- One pole of a drone's power distribution: current arrives at the middle and leaves to four motor connectors.
- Datum: centre of the bar's underside, length along y.
- Incoming link: flat foot 16 mm wide on the top face, held by an M6 screw at y 0.
- Connectors: M5 screws at y ±30 and ±58, from above. Each connector also bolts to the opposite pole, whose centre line is 24 mm away.
- Support: plastic bosses for 3.5 mm tapping screws at y ±80.
- 175 A continuous, 550 A for seconds, at 66.6 V. At least 5 mm of air between the poles.
- Inside a sealed housing that may get damp.
- 800 a year.

Current alone would allow a thinner bar. Half of it flows each way, so the section at an M5 hole carries 87.5 A on (18 - 5) x 6 = 78 mm², or 1.1 A/mm², and 3.5 at peak. The threads decide the thickness: 6 mm gives the M6 screw one full diameter of engagement without a nut, which nobody could hold inside the housing.

The width is 18 mm. It covers the link's 16 mm foot, and leaves 6 mm of air to the other pole.

Copper keeps the joints cool and matches the copper link. The flat outline, 172 mm long with 3 mm corners, is laser cut, so it needs no tool. Five holes are then tapped through and two drilled 4.5 mm for the support screws. The bar is coated with insulation except where link and connectors touch it, because the housing may get damp.

The model, in build123d:

```python
"""Busbar. The origin is the centre of its underside; z points up to the face that takes link and connectors."""

import math
from collections import namedtuple
from build123d import *

Holes = namedtuple("Holes", "points way d depth kind", defaults=["drill"])
DOWN = (0, 0, -1)
PITCH = {3: 0.5, 4: 0.7, 5: 0.8, 6: 1.0, 8: 1.25}
CLEAR = {3: 3.4, 4: 4.5, 5: 5.5, 6: 6.6}
SINK_D = 7.4


def tan(angle):
    return math.tan(math.radians(angle))


def grid(xs, ys, z):
    return [(x, y, z) for x in xs for y in ys]


def either(size):
    return (size, -size)


BAR = (18, 172, 6)
BAR_SCREW_Y = 80
PLUG_YS = (-58, -30, 30, 58)
LUG_Y = 0
BAR_HOLES = [Holes(grid([0], either(BAR_SCREW_Y), BAR[2]), DOWN, CLEAR[4], BAR[2])]
BAR_TAPS = [Holes(grid([0], PLUG_YS, BAR[2]), DOWN, 5, BAR[2], "tap"), Holes([(0, LUG_Y, BAR[2])], DOWN, 6, BAR[2], "tap")]
ADD = Mode.ADD
CUT = Mode.SUBTRACT
ON_BASE = (Align.CENTER, Align.CENTER, Align.MIN)


def outline(points, plane=Plane.XY, inset=0):
    """A polygon as a sketch; a third number rounds that corner."""
    with BuildSketch() as flat:
        with BuildLine():
            Polyline(*[p[:2] for p in points], close=True)
        make_face()
        for x, y, radius in [p for p in points if len(p) > 2]:
            fillet(flat.vertices().sort_by_distance((x, y, 0))[0], radius)
        if inset:
            offset(amount=-inset)
    return plane.location * flat.face()


def oblong(x0, x1, y0, y1, radius=0):
    return [(x, y, radius) if radius else (x, y) for x, y in ((x0, y0), (x1, y0), (x1, y1), (x0, y1))]


def prism(points, start, end, plane=Plane.XY, taper=0, mode=ADD, inset=0):
    """A polygon extruded along the plane's normal; it narrows toward the end by the taper."""
    face, along = outline(points, plane.offset(start), inset), plane.z_dir * math.copysign(1, end - start)
    extrude(face if face.normal_at().dot(along) > 0 else -face, abs(end - start), taper=taper, mode=mode)


def rod(points, along, d, length, mode=ADD, draft=0):
    """Round pins that stand on the points; they narrow by the draft."""
    with Locations(*[Plane(p, z_dir=along) for p in points]):
        if draft:
            Cone(d / 2, d / 2 - length * tan(draft), length, align=ON_BASE, mode=mode)
        else:
            Cylinder(d / 2, length, align=ON_BASE, mode=mode)


def pierce(*rows):
    for row in rows:
        rod(row.points, row.way, row.d, row.depth, CUT)
        if row.kind == "sunk":
            rod(row.points, row.way, SINK_D, (SINK_D - row.d) / 2 + 0.1, CUT, 45)
        if row.kind == "blind":
            rod(row.points, row.way, row.d - PITCH[row.d], row.depth + 3.5 * PITCH[row.d], CUT)


with BuildPart() as part:
    prism(oblong(-BAR[0] / 2, BAR[0] / 2, -BAR[1] / 2, BAR[1] / 2, 3), 0, BAR[2])
    pierce(*BAR_HOLES, *BAR_TAPS)

result = part.part
```
